A drain box under a wash chamber needs its front end closed. A probe and a return hose also enter there. Distances are from the box's upper left corner, to the right and down.

- The box is a folded trough of 2 mm sheet under a 2 mm top. Outside, its bottom falls from 140 down at the left to 200 down at 700 along, then runs level to 860. Its bends have 4 mm outer radius.
- A weir keeps water in the level part, up to 156 down.
- A resistivity probe, 14 mm thick, must stay under that water. Its welded boss is 34 mm across, with an M20 × 1.5 thread.
- A gutter's hose arrives 432 along and 71 down, and must empty by gravity above the water. Its pipe stub is 10 mm across.
- Ultrapure water and detergent, up to 60 °C.
- One a machine, 30 a year.

This is a flat plate, laser cut from 2 mm 316L, the grade for hot ultrapure water. It follows the trough's outer shape, with 4 mm radii at the bends, and covers the ends of its sheet. The seam can therefore be welded from outside. Its upper edge is 2 mm down, under the box's top.

The probe's hole is 780 along, in the middle of the level part, and 170 down. The probe's upper side is then at 163, which is 7 mm under water. The boss ends 13 mm above the plate's lower edge and leaves room for both welds. The hole is 22 mm, so the M20 thread passes with 1 mm all round and the boss covers the edge.

The hose's stub has a 10.2 mm hole, 432 along and 90 down. That is 19 mm lower than the hose arrives, so it drains by itself. The hole's lower edge is still 61 mm above the water, which cannot run back into the gutter. A 10 mm pipe may be 0.1 mm over, and would not enter a hole of exactly 10 mm. At 10.2 mm even that pipe has 0.1 mm of play, and the gap round it is still small enough to weld.

CAD program (CadQuery, mm):

```python
"""Outflow front."""

import cadquery as cq

AXIS_X = -228  # the wash chamber's axis, from the machine's middle; the gutter's drain is measured from it
BOX_XS = (-370, 490)
BOX_TOP = 700
BOX_T = 2
BOX_SHALLOW, BOX_DEEP, SUMP_W = 140, 200, 160
PROBE_AT = (410, 530)
PROBE_THREAD = (20, 1.5)
BOSS_HOLE_PLAY = 2
GUTTER_DRAIN_X, GUTTER_RETURN_Z, STUB = 290, 610, (10, 1, 25)
STUB_HOLE_PLAY = 0.2  # the stub's pipe may be 0.1 over its size


def bend_radius(t):
    return t if t < 3 else 1.5 * t


def box_profile():
    """The outflow box from the front, from its upper left corner: its bottom falls to a sump."""
    length = BOX_XS[1] - BOX_XS[0]
    points = [
        (0, -BOX_T),
        (0, -BOX_SHALLOW),
        (length - SUMP_W, -BOX_DEEP),
        (length, -BOX_DEEP),
        (length, -BOX_T),
        (0, -BOX_T),
    ]
    return cq.Sketch().polygon(points).vertices("not >Y").fillet(bend_radius(BOX_T) + BOX_T)


def make_outflow_back():
    return cq.Workplane("XY").placeSketch(box_profile()).extrude(BOX_T)


def make_outflow_front():
    return (
        make_outflow_back()
        .faces(">Z")
        .workplane(origin=(0, 0, 0))
        .pushPoints([(PROBE_AT[0] - BOX_XS[0], PROBE_AT[1] - BOX_TOP)])
        .hole(PROBE_THREAD[0] + BOSS_HOLE_PLAY)
        .faces(">Z")
        .workplane(origin=(0, 0, 0))
        .pushPoints([(AXIS_X + GUTTER_DRAIN_X - BOX_XS[0], GUTTER_RETURN_Z - BOX_TOP)])
        .hole(STUB[0] + STUB_HOLE_PLAY)
    )


result = make_outflow_front()
```
